Coarse workshop dust must be kept off the front seal of a trolley wheel's ball bearing. The bearing is 42 mm across, with an inner ring of 23.7 mm that stands still while the outer ring turns with the wheel. It is pressed into a 41.98 mm bore towards a shoulder that is open to 35 mm and has a 0.5 mm corner radius; the part goes in first and is held between the two. Afterwards a shaft circlip, 22.2 mm across when spread, has to pass through it from the front. There is no load beyond that clamping and the wheel's side thrust. Sixteen thousand are needed a year.

A flat ring does the job, and at 16,000 a year it is pierced and blanked in one die from 1 mm DC01 sheet, then tumbled and blackened against damp.

The outside is 41 mm. That leaves about 0.5 mm all round in the bore, which makes room for the corner radius when the ring is centred. The shoulder and the bearing's outer ring grip it near its rim, so the cover turns with the wheel and can't rattle.

The 25 mm hole is a compromise. It leaves 0.65 mm round the still inner ring, enough not to rub and little enough to stop coarse dirt, and it lets the spread circlip through with 1.4 mm a side. Fine dust is left to the bearing's own seal.

CAD program (CadQuery, mm):

```python
"""Cover."""

import cadquery as cq

BEARING_D = 42
COVER_HOLE_D = 25
COVER_D, COVER_T = BEARING_D - 1, 1
outside = COVER_D
inside = COVER_HOLE_D
height = COVER_T

result = (
    cq.Workplane("XY")
    .circle(outside / 2)
    .circle(inside / 2)
    .extrude(height)
)
```
